Design the current-carrying contact of a genderless connector: 50 A continuous, 40,000 a year, on 16 mm² fine-stranded wire. It meets an identical contact turned over, face to face on the connector's middle plane, with the connector faces overlapping by 14.7 mm; the pair must wipe clean, then hold the plug in place. Depths count from the connector's face. The contact is pushed in from behind through a channel 9.2 mm wide and 4.5 mm high, lying on one side of the middle plane, in a barrier that ends 23 mm deep. Behind the barrier is a round room of 8.2 mm, centred on the middle plane and open at 48 mm. The channel runs on over this room to the back, its draft bringing its roof to 4.9 mm from the middle plane at 35 mm deep, and the leaf is forked there to clear the barrel, so the contact can be lifted 0.8 mm on its way through the barrier. A steel leaf presses on the contact's back 2.2 mm from the middle plane; its tip, 5.7 mm deep, has to catch the contact against being pulled out. It must not go in upside down.

The current sets the section. A blade 6.8 x 2.2 mm, less draft, leaves about 14.7 mm², or 3.4 A/mm² in copper ETP. Forging from rod forms the flat blade and thick barrel in one piece; the barrel is then drilled and the contact silver plated.

A nose stands 0.8 mm proud of the mating face. Two noses ride over each other, which wipes them, and settle on each other's back ramps. At 0.8 mm over 1.3 mm these slope 32°, steep enough to hold the plug but still let it be pulled out.

On the back, a square hook 0.8 mm high at 5.5 mm deep gives the leaf its catch. The barrel's shoulder meets the barrier and stops it going forward.

The barrel is 7.8 mm with a bore 5.5 mm wide and 11 mm deep, leaving 24 mm² of copper. The blade lies to one side of the barrel's axis, so upside down it runs into the barrier.

The part in CadQuery (millimetres):

```python
"""Contact."""

import math

import cadquery as cq

DRAFT = 1
PLAY = 0.2
OVERLAP = 14.7
CHANNEL_H = 4.5
BARRIER = 23
BLADE_W, BLADE_T, BLADE_TIP, CATCH, CATCH_H = 6.8, 2.2, 2.3, 5.5, 0.8
NOSE, NOSE_RAMP = 0.8, 1.3  # the back ramps of two mated noses lie together and hold the plug home
NOSE_FOOT = (OVERLAP + NOSE_RAMP - PLAY) / 2
BARREL_D, BARREL_END, BORE_D, BORE_L = 7.8, 38, 5.5, 11  # standard barrel for 16 mm2; drawn before it is crimped


def contact_blank():
    """The contact as forged: a blade with nose and hook, set off the barrel's axis so that it can't go in upside down"""
    blade = (
        cq.Workplane("YZ")
        .polyline([
            (0, -BARRIER - 2), (BLADE_T, -BARRIER - 2), (BLADE_T, -CATCH), (BLADE_T + CATCH_H, -CATCH), (BLADE_T + CATCH_H, 0.8 - CATCH),
            (BLADE_T - PLAY, -BLADE_TIP), (NOSE, -BLADE_TIP), (-NOSE, -CATCH - PLAY), (-NOSE, NOSE_RAMP - NOSE_FOOT), (0, -NOSE_FOOT),
        ])
        .close()
        .extrude(BLADE_W, both=True)
        .edges("|X and <Y")
        .fillet(1)
    )
    half_w = BLADE_W / 2
    half_top = half_w - CHANNEL_H * math.tan(math.radians(3 * DRAFT))
    channel = (
        cq.Workplane("XY")
        .polyline([
            (half_w, 0), (half_top, CHANNEL_H), (-half_top, CHANNEL_H),
            (-half_w, 0), (-half_top, -CHANNEL_H), (half_top, -CHANNEL_H),
        ])
        .close()
        .extrude(-BARREL_END)
    )
    profile = (
        cq.Sketch()
        .polygon([
            (0, -BARREL_END), (BARREL_D / 2, PLAY - BARREL_END), (BARREL_D / 2, -BARRIER - PLAY), (0, -BARRIER), (0, -BARREL_END),
        ])
        .vertices(">(1, 1, 0)")
        .chamfer(1)
        .reset()
    )
    barrel = cq.Workplane("XZ").placeSketch(profile).revolve(360, (0, 0, 0), (0, 1, 0))
    return blade.intersect(channel).union(barrel)


bore = cq.Workplane("XY", origin=(0, 0, -BARREL_END)).circle(BORE_D / 2).extrude(BORE_L)
contact = contact_blank().cut(bore)

result = contact
```
